Each disk drive of a server sits in a carrier with a lever on its front. The lever draws the drive into its socket and pushes it out.

Datum: the lever's 2 mm pin, y toward the rear, z up, x from the carrier's middle.

- The carrier's cheeks leave x = -6.4 to 6.4 behind their front edges at y = -4.2. The bezel's opening is 17 mm wide.
- Closing: the divider below, 0.8 mm sheet at z = -7.5 to -8.3, has a window from x = -6.6 to 6.6 whose front edge is at y = 1.6. The lever must pull on that edge over 5 mm.
- Opening: the bezel's face is at y = -3.7, below z = -7.6. Pushing on it must free the plug.
- The plug takes 45 N. Swing 58 degrees.
- A sprung button holds whatever lies behind its plate at y = -5.9, from z = 51.4 up.
- Air must reach four slots in the carrier, 10 mm wide, between z = 16.3 and 43.3.
- A torsion spring 4.5 mm long sits round the pin.
- 120,000 a year.

Steel sheet only 0.8 mm thick bears on the lever at every swap and would cut into plastic. Zinc stands this, and at 120,000 a year die casting gives the whole shape. Only the 2.1 mm pin hole is drilled. Nickel plating finishes it.

Two ears, 2 mm thick, sit just inside the carrier's cheeks and leave 8 mm between them for the spring. They end in toes that hook into the divider's window about 8 mm below the pin. A finger pulls some 45 mm above it, so 45 N at the plug takes about 8 N.

A heel 7.2 mm wide at the bottom swings onto the bezel's face as the lever opens, and pushes the carrier forward.

At the top, a lip goes behind the button's plate with 0.2 mm of play. The front is 15.2 mm wide. Four openings match the carrier's air slots, and a 0.3 mm recess takes a label.

CAD program (OpenSCAD, mm):

```openscad
/*
Carrier lever. Its toes draw the drive home by the divider's window, and its heel pushes it out by the bezel.

The axes run as in the brief, but the origin is not the pin: the pin's axis lies at y = -5.3, z = -30.8, and the carrier's middle at x = 38.
*/

$fn = 96;
eps = 0.01;

CARRIER_X = [29.8, 46.2];
CHEEK = 1.8;
LEVER = [-5.3, -30.8];
LEVER_VENTS = [[-14.5, -9.7], [-8.3, -1.7], [-0.3, 6.3], [7.7, 12.5]];
LEVER_BACK = -12.8;
CAM_Y = -3.7;

drilled = true;

back = LEVER_BACK;
y = LEVER[0];
z = LEVER[1];
pull = CAM_Y + 0.05 - LEVER[0];
outline = [
    [-14.2, z - 3.95], [-15.2, z - 3], [-15.2, -16.5], [-13.4, -14.7],
    [-13.4, 12.7], [-15.2, 14.5], [-15.2, 17], [-14, 18.1], [-9.6, 18.2],
    [-9.6, -14.7], [back, -18.5], [back, z - 4]
];
toe = [
    [-3, -6.4], [1.4, -7], [pull, -7.9], [1.45, -8.8], [0.7, -10.3],
    [1.9, -10.5], [6, -7], [3.5, -3], [3, 1.5]
]; // from the pivot

// Extrudes a profile in y, z toward +x, from the given x.
module side(x, h) {
    translate([x, 0, 0])
        rotate([90, 0, 90])
            linear_extrude(h)
                children();
}

// Block that narrows upward; size holds at z = 0, and the draft runs on below it by under.
module tapered(size, h, taper, under = 0) {
    base = size + [2, 2] * under * tan(taper);
    top = size - [2, 2] * h * tan(taper);
    translate([0, 0, -under])
        linear_extrude(h + under, scale = [top[0] / base[0], top[1] / base[1]])
            square(base, center = true);
}

// A pair of ears just inside the carrier's cheeks, drafted toward the rear.
module ears(back, outline) {
    x0 = CARRIER_X[0] + CHEEK + 0.35;
    x1 = CARRIER_X[1] - CHEEK - 0.35;
    intersection() {
        side(x0 - eps, x1 - x0 + 2 * eps)
            polygon(outline);
        for (x = [x0 + 1, x1 - 1])
            translate([x, back, 0])
                rotate([-90, 0, 0])
                    tapered([2, 100], 14, 1, under = eps);
    }
}

module heel() {
    side(34.4, 7.2)
        polygon([[-14.2, z - 3.9], [-13.3, z - 5.8], [back, z - 6.2], [back, z - 3.9]]);
}

module drafted() {
    translate([38, -9.6, 0])
        rotate([90, 0, 0])
            tapered([15.2, 100], 6, 2, under = eps);
}

module vents() {
    for (v = LEVER_VENTS)
        translate([38, -15.2, (v[0] + v[1]) / 2])
            rotate([-90, 0, 0])
                tapered([10, v[1] - v[0]], 6, 1.5);
}

// label seat
module seat() {
    translate([38, -15.2 - eps, -26.5])
        rotate([-90, 0, 0])
            linear_extrude(0.3 + eps)
                offset(r = 1)
                    square([10 - 2, 13 - 2], center = true);
}

// lip behind the button
module lip() {
    side(34.5, 7)
        polygon([[-11, 18], [-11, 21.8], [-10.4, 21.8], [-9.6, 20.6], [-9.6, 18]]);
}

module lever() {
    difference() {
        intersection() {
            union() {
                side(30.4 - eps, 15.2 + 2 * eps)
                    polygon(outline);
                heel();
            }
            drafted();
        }
        vents();
        seat();
    }

    lip();

    // the ears' root sinks into the lever by eps
    ears(back, [
        [back, z - 4],
        for (p = toe) [y, z] + p,
        [-10, -15],
        [back - eps, -15],
        [back - eps, z - 4 + eps]
    ]);
}

difference() {
    lever();
    if (drilled)
        side(30, 16)
            translate(LEVER)
                circle(d = 2.1);
}
```
